Floor of a 25 kg bench instrument; everything stands on it. 150 a year.

Datum: inner front left corner of the surrounding sheet walls; x right, y back, mm.
- Walls' inner faces: x = 0 and 348, back y = 534; front y = 0 up to x = 112, then y = 92. Inside radii at the back: 79 left, 65 right.
- Wall screws, M4, 5 above the walls' lower edge: left y 78, 358; right y 158, 358; back x 94; front x 49, 84, 194, 299.
- Posts, M4 from below: (14, 121), (14, 398), (138.5, 310), (202, 310), (314, 488).
- Conveyor beam, M4 from below: x 102, y 38, 173, 308, 443.
- Lift column, M6 from below: (158, 273.5), (190, 273.5).
- Power supply, M3 from below: (287.5, 379.5), (287.5, 412.5).
- Feet, M4: (24, 28), (324, 118), (29, 448), (324, 448).
- Earth screw, M4: (179, 498).
- Air must enter and spilled liquid leave.

The walls screw to this plate's edge, and that sets its thickness. An M4 thread in a 10 mm edge keeps 3 mm of metal on each side. Strength is no issue: 245 N in the middle of the longest span between neighbouring feet, 420 mm, carried by only 200 mm of width, gives 25.7 Nm / 3333 mm³ = 8 MPa.

I cut the outline from 6061-T6 plate by laser, then drill and tap in a jig, as nine of the threads enter from the sides. The edge follows the walls' inner faces, so it also locates them. The rear corners get radii of 81 and 67, each 2 mm more than the wall's bend, so a bend that comes out slightly large still seats.

Posts, beam and column are held from below through clearance holes. The supply's M3 heads are countersunk 3 mm deep. Feet and earth screw get through threads. Three groups of four slots, 70 x 10 mm, let air in and liquid out.

CAD program (CadQuery, mm):

```python
"""Base plate."""

from math import radians, tan
import cadquery as cq

SHEET = 2
PLATE = 10
BACK = 630
FOOT_H = 8
BASE_LEFT = 4
BASE_RIGHT = 356
BASE_FRONT = 182
BASE_BACK = BACK - SHEET
BASE_LEFT_R = 81
BASE_RIGHT_R = 67
NOSE_FRONT = 90
NOSE_RIGHT = 120
FEET = [(30, 120), (330, 210), (35, 540), (330, 540)]
DECK_POSTS = [(20, 213), (20, 490)]
BAY_POSTS = [(144.5, 402), (208, 402), (320, 580)]
BEAM_X = 103
COLUMN_LEFT = 154
COLUMN_W = 52
COLUMN_T = 15
COLUMN_Y = 358
PITCH = {3: 0.5, 4: 0.7, 5: 0.8, 6: 1, 8: 1.25}
CLEARANCE = {2.2: 2.9, 2.9: 3.2, 3: 3.4, 4: 4.5, 5: 5.5, 6: 6.6}
WASHER_T = 0.5
RIM_Z = FOOT_H + PLATE / 2

BEAM_SCREWS = [(BEAM_X + PLATE / 2, y) for y in (130, 265, 400, 535)]
COLUMN_SCREWS = [(COLUMN_LEFT + x, COLUMN_Y + COLUMN_T / 2) for x in (10, COLUMN_W - 10)]
POWER_SCREWS = (280 + 13.5, 488)
BOND_SCREW = (185, 590)


def tap(m, depth):
    """A blind thread, with the tap drill's hole and point below it."""
    r = (m - PITCH[m]) / 2
    deep = depth + 3 * PITCH[m]
    return (
        cq.Workplane("XZ")
        .polyline([(0, 0), (m / 2, 0), (m / 2, -depth), (r, -depth), (r, -deep), (0, -deep - r / tan(radians(59)))])
        .close()
        .revolve(360, (0, 0), (0, 1))
        .val()
    )


left, right, front, back = BASE_LEFT + SHEET, BASE_RIGHT - SHEET, BASE_FRONT + SHEET, BASE_BACK - SHEET
nose, cheek = NOSE_FRONT + SHEET, NOSE_RIGHT - SHEET

# corners (x, y, radius)
corners = [
    (left, nose, 4),
    (cheek, nose, 4),
    (cheek, front, 2),
    (right, front, 4),
    (right, back, BASE_RIGHT_R),
    (left, back, BASE_LEFT_R),
]
plate = (
    cq.Workplane("XY", origin=(0, 0, FOOT_H))
    .polyline([(x, y) for x, y, radius in corners])
    .close()
    .extrude(PLATE)
)
for x, y, radius in corners:
    plate = plate.edges(cq.selectors.NearestToPointSelector((x, y, RIM_Z))).fillet(radius)

# air inlets and drains
slots = [(x + dx, y) for x, y in ((60, 350), (165, 490), (255, 275)) for dx in (-33, -11, 11, 33)]
plate = (
    plate.faces(">Z").workplane(origin=(0, 0, 0))
    .pushPoints(slots)
    .slot2D(70, 10, 90)
    .cutThruAll()
)

# clearance and threaded holes through the plate
for points, d in (
    (DECK_POSTS + BAY_POSTS + BEAM_SCREWS, CLEARANCE[4]),
    (COLUMN_SCREWS, CLEARANCE[6]),
    (FEET + [BOND_SCREW], 4),
):
    plate = plate.faces(">Z").workplane(origin=(0, 0, 0)).pushPoints(points).hole(d)

# power screws, countersunk from below with their heads sunk by 3
plate = (
    plate.faces("<Z").workplane(origin=(*POWER_SCREWS, 0))
    .pushPoints([(0, -16.5), (0, 16.5)])
    .cskHole(CLEARANCE[3], 2 * (1.12 * 3 + 3), 90)
)

# blind threads in the rim
wall_thread = tap(4, 12 - SHEET + 1.5)
panel_thread = tap(4, 12 - SHEET - WASHER_T + 1.5)
for thread, up, points in (
    (wall_thread, (-1, 0, 0), [(left, 170), (left, 450)]),
    (wall_thread, (1, 0, 0), [(right, 250), (right, 450)]),
    (wall_thread, (0, 1, 0), [(100, back)]),
    (panel_thread, (0, -1, 0), [(55, nose), (90, nose), (200, front), (305, front)]),
):
    for x, y in points:
        place = cq.Plane(origin=(x, y, RIM_Z), normal=up).location
        plate = plate.cut(cq.Workplane(obj=thread.moved(place)))

# the origin is level with the plate's underside, at the walls' outer front left corner: 2 left of the brief's datum and 2 in front of it
result = plate.translate((-BASE_LEFT, -NOSE_FRONT, -FOOT_H))
```
